- Joins a two-blade helicopter rotor to its mast and lets the blades' common spindle rock 5° each way.
- Datum: where spindle and mast axes cross.
- Mast: 20 mm, its top 17 mm below the datum, with a 6 mm cross hole 29 mm below, square to the blades.
- Spindle: 16 mm, swelling to 19.2 at its middle. It rocks on an 8 mm pin, square to the blades, in two flanged bushes, 10 mm outside, whose flanges seat 17.5 mm from the datum.
- Rubber dampers, 26 × 10 mm, surround the spindle from 19.4 mm out on each side. The blade grips' washers begin at 29.4.
- Two follower arms pivot on M3 shoulder screws, 54 mm below, square to the blades, seated 17.5 mm out.
- Load: 40 N m peak, 294 N lift, 1,150 rpm.
- Outdoors; 60 a year.

Torque comes up the mast and must reach the spindle without play. A fitted 6 mm bolt crosses mast and neck; at 40 N m it sees 2 kN on each side, 71 MPa of shear. The foot below is slit, and two M4 screws pinch it on the mast, so the joint can't fret.

The spindle's bore is 19.5 mm. A 16 mm spindle tilted by 5° needs 19.46 mm at the bore's ends, 19.4 mm out, so it just clears. The dampers sit in 26 mm pockets and stand 1.4 mm proud, which keeps the washers off the metal.

I use 7075. Foot, neck and mast bore are turned together and so run true. The head is then milled, with flats 35 mm apart for the bushes. The 28 mm neck has 3 mm radii at both ends. The 40 mm foot is wide enough for the pinch screws, and its flats carry the followers' threads.

The part in CadQuery (millimetres):

```python
"""Rotor hub. Its slit foot pinches the mast and drives the followers; a fitted bolt crosses its neck."""

import cadquery as cq

SIDES = (1, -1)
CLEAR = {3: 3.4, 4: 4.5, 5: 5.5, 6: 6.6, 8: 8.5}
HUB_Z = 646
HUB_D, HUB_HALF, HUB_FLAT, NECK_D, NECK_SPAN, NECK_R = 32, 28, 17.5, 28, (-48, -17), 3
DRIVER_D, DRIVER_H = 40, 12
HUB_FOOT, DRIVER_Z = NECK_SPAN[0] - DRIVER_H, HUB_Z + NECK_SPAN[0] - DRIVER_H / 2
HUB_BOLT, HUB_BOLT_Z, HUB_BOLT_SEAT, HUB_SLIT, HUB_SLIT_H, HUB_PINCH = 6, 617, 13.5, 1, 22, (-14.5, 7)
HUB_BORE = 19.5
DAMPER_D = 26
DAMPER_T = 10
DAMPER_X = 19.4
TEETER_SEAT = 10
MAST_D = 20
EDGE = 0.4

HUB_TOP, HUB_FLOOR = HUB_D / 2 + 0.5, NECK_SPAN[1] + 2

low, high = NECK_SPAN

# head: a block with a rounded top, crossed by the damper barrel
head = (
    cq.Workplane("XY", origin=(0, 0, high))
    .box(2 * HUB_FLAT, 2 * HUB_FLAT, HUB_TOP - high, centered=(True, True, False))
    .edges("|X and >Z")
    .fillet(8.5)
    .union(cq.Workplane("YZ").circle(HUB_D / 2).extrude(HUB_HALF, both=True))
)

# neck and driver, turned, with flats on the driver
foot = (
    cq.Workplane("XZ")
    .moveTo(0, HUB_FOOT)
    .lineTo(DRIVER_D / 2 - EDGE, HUB_FOOT)
    .lineTo(DRIVER_D / 2, HUB_FOOT + EDGE)
    .lineTo(DRIVER_D / 2, low)
    .lineTo(NECK_D / 2 + NECK_R, low)
    .tangentArcPoint((NECK_D / 2, low + NECK_R), relative=False)
    .lineTo(NECK_D / 2, high - NECK_R)
    .tangentArcPoint((NECK_D / 2 + NECK_R, high), relative=False)
    .lineTo(0, high)
    .close()
    .revolve(360, (0, 0), (0, 1))
    .intersect(cq.Workplane("XY").box(2 * HUB_HALF, 2 * HUB_FLAT, 4 * HUB_D))
)

# mast socket
socket = (
    cq.Workplane("XZ")
    .polyline([
        (0, HUB_FOOT),
        (MAST_D / 2 + EDGE, HUB_FOOT),
        (MAST_D / 2, HUB_FOOT + EDGE),
        (MAST_D / 2, HUB_FLOOR),
        (0, HUB_FLOOR),
    ])
    .close()
    .revolve(360, (0, 0), (0, 1))
)
part = head.union(foot).cut(socket)

# damper bore and its pockets, with a lead-in at each mouth
part = part.cut(cq.Workplane("YZ").circle(HUB_BORE / 2).extrude(HUB_HALF + 1, both=True))
for s in SIDES:
    part = part.cut(cq.Workplane("YZ", origin=(s * DAMPER_X, 0, 0)).circle(DAMPER_D / 2).extrude(s * DAMPER_T))
part = part.faces("<X or >X").edges("%CIRCLE").edges(cq.selectors.RadiusNthSelector(0)).chamfer(0.3)

# cross holes: teeter seat, fitted bolt, driver pin
for d, z in ((TEETER_SEAT, 0), (HUB_BOLT, HUB_BOLT_Z - HUB_Z), (3, DRIVER_Z - HUB_Z)):
    part = part.cut(cq.Workplane("XZ", origin=(0, 0, z)).circle(d / 2).extrude(HUB_D, both=True))

# bolt seats on the neck
for s in SIDES:
    part = part.cut(
        cq.Workplane("XZ", origin=(0, s * HUB_BOLT_SEAT, HUB_BOLT_Z - HUB_Z)).circle(13 / 2).extrude(-s * 5)
    )

# pinch screws, one from each side: head, clearance, thread
pinch = (
    cq.Workplane("XZ", origin=(*HUB_PINCH, DRIVER_Z - HUB_Z))
    .circle(8 / 2)
    .extrude(-20)
    .moveTo(0, 0)
    .circle(CLEAR[4] / 2)
    .extrude(HUB_PINCH[1])
    .moveTo(0, 0)
    .circle(4 / 2)
    .extrude(30)
)
part = part.cut(pinch).cut(pinch.rotate((0, 0, 0), (0, 0, 1), 180))

# slit
part = part.cut(
    cq.Workplane("XY", origin=(0, 0, HUB_FOOT)).box(DRIVER_D + 2, HUB_SLIT, HUB_SLIT_H, centered=(True, True, False))
)

result = part
```
